A screw-driven carriage takes its thrust from a nut carrier whose head hangs in a pocket. This part presses one wing of that head upward against the carriage; there are two per axis, 800 a year.

Measure from the midpoint between its two M8 screws, which go up into the carriage 22 mm either side of it and are tightened to 20 N m from below. The wing's flat underside is 76 mm long and reaches from the inner side to 9 mm short of the screw line. The carriage has a ledge at the same height, from 10 to 13.5 mm outside the line. The bay is 90 mm long with 6.5 mm corner radii, and the beam passes 18.5 mm inside the line.

Full thrust tips the head with 224 N m, so each wing needs at least 9 kN. Fitters slacken the part to trim the carriage.

The part works as a short beam: one long edge under the wing, the other on the ledge, and the screws between. It is laser-cut from 12 mm S235, drilled 9 mm for the screws and blackened.

At 20 N m each screw pulls about 12.5 kN. The wing is met about 11 mm inside the screw line and the ledge 11.5 mm outside it, so the wing gets 25 x 11.5 / 22.5 = 12.8 kN, above the 9 required.

Bending is worst through the holes, where 89 - 18 = 71 mm of width is left: 12,800 x 11 / (71 x 12² / 6) = 83 MPa, well below the steel's 235. The outline is 89 x 26 mm, which leaves 0.5 mm at each end and at the outer wall. Its 7 mm corners clear the bay's 6.5 mm ones.

The part in OpenSCAD (millimetres):

```openscad
// Clamp bar. One long edge bears under a wing of the carrier, the other on the ledge of its bay.

$fn = 96;

clearance_8 = 9;
// length, width, thickness, corner radius
bar_l = 89;
bar_w = 26;
bar_t = 12;
bar_r = 7;
bar_screw_x = 22;

eps = 0.01;

module bar_outline() {
    offset(r = bar_r)
        square([bar_l - 2 * bar_r, bar_w - 2 * bar_r], center = true);
}

difference() {
    linear_extrude(height = bar_t)
        bar_outline();
    for (x = [bar_screw_x, -bar_screw_x])
        translate([x, 0, -eps])
            cylinder(h = bar_t + 2 * eps, d = clearance_8);
}
```
